This frame finishes the front edge of the hood over a pipetting robot's bridge. It hides the joint between the hood and the panels inside it. Heights are from the bench, widths about the centre line, depths forward from the front faces of the bridge's two legs.

- Hood: 462 mm wide, from 107 to 560 mm high, top corners of 50 mm radius, 3 mm wall, ending 0.6 mm behind the leg faces.
- Panels inside: 439.4 mm wide, from 351 to 545 mm high, top corners of 36 mm radius, bottom corners of 2 mm, standing up to 5 mm forward. The top panel, from 468.5 mm up, is ABS and glued to the legs.
- Leg faces: from 208.5 to 218 mm either side of centre. These are the only support below the panels.
- Below 351 mm the space between the legs stays open.
- The pipetting head passes across the front, 7 mm forward of the leg faces, and must not touch.
- Only its own weight to carry; wiped with ethanol. 150 a year.

A flat frame does the job, so it is routed from 6 mm white ABS sheet and needs no mould. A laser would melt the edges and give off poisonous fumes. A 3 mm cutter leaves a radius of 1.5 mm in the two inner corners at the foot of the panels, which clears the panels' own 2 mm corners.

The thickness is settled from both sides. The panels stand 5 mm forward and the head passes at 7 mm. At 6 mm the frame covers the panels' edges by 1 mm and leaves the head 1 mm.

The outside follows the hood, with the same 50 mm corners. The opening is 440 mm wide and ends at 545.3 mm, a gap of 0.3 mm either side of the panels and above them, and leaves a border of 11 mm at the sides and 14.7 mm on top. If it ended at 545 mm with the panels, the only play would be 0.5 mm at their foot, and an opening cut slightly small would push the frame up, out of line with the hood.

Below the panels the opening narrows to 428 mm. Each side strip is then 17 mm wide and overlaps its leg by 4 mm, which gives a strip for glue. Higher up the frame lies outside the legs. Held by these strips alone, its top would bend 1 mm forward, into the head, at a pull of about 0.3 N. So it is also glued to the edge of the top panel, with a glue that fills the 0.3 mm gap. No screws show.

The model, in CadQuery:

```python
"""Bezel. z is the height from the bench; y runs backward, with the leg faces at y = 639."""

import cadquery as cq

LEG_Y = (639, 714)
HOOD_X = 231
HOOD_Z = (107, 560)
HOOD_R = 50
BEZEL_Y = 633
FACE_X = 220
FACE_Z = (351, 468)
FASCIA_TOP = 545

THICKNESS = LEG_Y[0] - BEZEL_Y


def arch(x, low, top, radius):
    """A plate as thick as the bezel, with its two top corners rounded."""
    return (
        cq.Workplane("XZ", origin=(0, LEG_Y[0], 0))
        .moveTo(-x, low)
        .lineTo(x, low)
        .lineTo(x, top)
        .lineTo(-x, top)
        .close()
        .extrude(THICKNESS)
        .edges("|Y and >Z")
        .fillet(radius)
    )


leg_gap = (
    cq.Workplane("XZ", origin=(0, LEG_Y[0], 0))
    .center(0, FACE_Z[0] / 2)
    .rect(2 * 214, FACE_Z[0])
    .extrude(THICKNESS)
)

result = (
    arch(HOOD_X, *HOOD_Z, HOOD_R)
    .cut(arch(FACE_X, FACE_Z[0] - 0.5, FASCIA_TOP + 0.3, 36))  # the same gap on top as at the sides
    .cut(leg_gap)
)
```
